Ten equal pins join the lift linkage and cylinder of a pallet truck, so 2,000 are made a year. Each crosses two 12 mm plates whose outer faces are 50 to 54 mm apart, with an eye 22 or 23 mm wide between them. The plates' holes are 25 mm, or 25.25 at the cylinder, and the eyes have 25 mm dry bushes or, at the cylinder, spherical bearings. The worst joint carries 29 kN on a 22 mm eye, while the eye swings slowly through 37°. A 5 mm forked keeper with a 19.4 mm slot lies on one plate's outer face and must hold the pin lengthwise. Some pins go in from the keeper's side and some from the other, and the far end is often out of reach.

With plate middles 42 mm apart and the load spread over 22, the moment is 14.5 kN × (21 − 5.5) mm = 225 N m. A 25 mm pin has a modulus of 1,534 mm³, so it bends at 147 MPa. 42CrMo4 takes that easily, and hardened and ground it suits the dry bushes. The ground diameter is 24.96.

The shank is 56 long, so it passes the widest pair of plates by 2 mm and one pin serves all ten places. Outside the plate comes a neck of 19 mm diameter and 5.3 width for the keeper, then a 4 mm collar of shank diameter, so the pin passes either way. The weaker neck lies outside the loaded length.

The collar's end has an M8 thread, 14 mm deep, for a puller, where nobody can push from behind. Both ends have 1 mm chamfers to enter the bushes. All surfaces are round, so the pin is turned from both ends.

The part in CadQuery (millimetres):

```python
"""Link pin. Shank f7 below z = 0; neck and tail above."""

from math import radians, tan
import cadquery as cq

PITCH = {3: 0.5, 4: 0.7, 5: 0.8, 6: 1, 8: 1.25, 10: 1.5, 20: 2.5}
DRILL_POINT = tan(radians(31))
PIN_D = 25
PIN_PLAY = 0.04
PIN_GRIP, PIN_NECK, PIN_TAIL, PULLER_D, PULLER_DEEP = 56, (19, 5.3), 4, 8, 14  # the neck takes the keeper; the thread in the tail, a puller


def turned(*corners):
    """A body of revolution about z from (radius, z) corners."""
    return cq.Workplane("XZ").polyline(corners).close().revolve(360, (0, 0, 0), (0, 1, 0))


r, neck, top = (PIN_D - PIN_PLAY) / 2, PIN_NECK[1], PIN_NECK[1] + PIN_TAIL
pin = (
    cq.Workplane("XY", origin=(0, 0, -PIN_GRIP))
    .circle(r)
    .extrude(PIN_GRIP + top)
    .faces("<Z or >Z")
    .edges()
    .chamfer(1)
)
pin = pin.cut(cq.Workplane("XY").circle(PIN_D / 2).circle(PIN_NECK[0] / 2).extrude(neck))

tapped, core = top - PULLER_DEEP, (PULLER_D - PITCH[PULLER_D]) / 2
drilled = tapped - 2 * PITCH[PULLER_D]
pin = pin.cut(
    turned(
        (0, drilled - core * DRILL_POINT),
        (core, drilled),
        (core, tapped),
        (PULLER_D / 2, tapped),
        (PULLER_D / 2, top),
        (0, top),
    )
)

result = pin
```
